The test head's hose has its supply line inside its return line. Where it ends in the cabinet, one fitting must separate the two and also pass any pull on the hose to a steel anchor.

Datum is the fitting's face towards the hose; distances run along the axis.

- Return hose: 10 mm tube end, entering 8 mm.
- Supply capillary: 1.6 mm, passing right through on the axis.
- Liquid pipe: 6 mm outside, 4.4 mm bore, coaxial, starting at 28 mm.
- Return pipe: 10 mm, leaving sideways at 18 mm; its end stops 5 mm from the axis.
- Anchor: 3 mm plate between 5.2 and 8.2 mm, with an open slot 16.3 mm wide, slid on from the side.

Supply and return must not leak into each other. The fitting sees refrigerant and ester oil at down to -110 °C and must bear 78 bar. Quantity: 120 a year.

Four lines meet here and all are joined for good, so I turn one piece of copper and braze everything to it. Only the side hole is drilled across.

- **Return side:** a 10.1 mm bore, 23 mm deep, takes the hose end. It ends level with the far edge of the side hole, so vapour turns straight out.
- **Supply side:** the capillary passes through a 1.7 mm hole about 10 mm long. Brazed over that length, it seals supply from return.
- **Nose:** 4.3 mm across and 8 mm long, it fits inside the liquid pipe with 0.1 mm for braze.
- **Anchor neck:** a groove 16 mm across and 3.3 mm wide takes the 3 mm plate. The 20 mm body can't pass the 16.3 mm slot, so the anchor takes the pull and spares the pipes.
- **Strength:** round the return bore the wall is thinnest at the neck, (16 - 10.1) / 2 = 2.95 mm. At 78 bar it sees 7.8 × 10.1 / (2 × 2.95) = 13 MPa.

CAD program (FreeCAD, mm):

```python
"""Manifold. The face towards the hose is at z = 0; the brief's distances run from it towards -z."""

import FreeCAD as App
import Part
from FreeCAD import Vector

X = Vector(1, 0, 0)
BRAZE = 0.1  # a socket over its pipe

THIN = 1.2
PLAY = 0.3
SOCKET = 8
LIQUID = (6, 4.4)
SUCTION = (10, 8)
CAPILLARY = (1.6, 0.5)
BOX_X = (55, 480)
SPACER = 30
ANCHOR_T = 3
ANCHOR_X = BOX_X[0] + THIN + SPACER + ANCHOR_T
MANIFOLD_X, MANIFOLD_D, MANIFOLD_L, MANIFOLD_PORT, MANIFOLD_BORE, MANIFOLD_NECK = 81, 20, 28, 18, 23, 16


def rod(d, bottom, top):
    """A cylinder on the Z axis, between two heights."""
    return Part.makeCylinder(d / 2, top - bottom, Vector(0, 0, bottom))


def drilled(d, depth):
    """A drill on the Z axis, down from z = 0, with its conical tip."""
    tip = 0.3 * d
    cone = Part.makeCone(0, d / 2, tip, Vector(0, 0, -depth - tip))
    return rod(d, -depth, 0).fuse(cone)


neck, nose = MANIFOLD_X - ANCHOR_X, LIQUID[1] - BRAZE
neck_top = neck + ANCHOR_T + PLAY

manifold = rod(MANIFOLD_D, -MANIFOLD_L, neck).multiFuse([
    rod(nose, -MANIFOLD_L - SOCKET, -MANIFOLD_L),
    rod(MANIFOLD_NECK, neck, neck_top),
    rod(MANIFOLD_D, neck_top, 0),
]).removeSplitter()

manifold = manifold.cut(drilled(SUCTION[0] + BRAZE, MANIFOLD_BORE))
manifold = manifold.cut(rod(CAPILLARY[0] + BRAZE, -MANIFOLD_L - SOCKET - 1, 1))
port = Part.makeCylinder((SUCTION[0] + BRAZE) / 2, MANIFOLD_D, Vector(0, 0, -MANIFOLD_PORT), X)
manifold = manifold.cut(port)

result = manifold
Part.show(result)
```
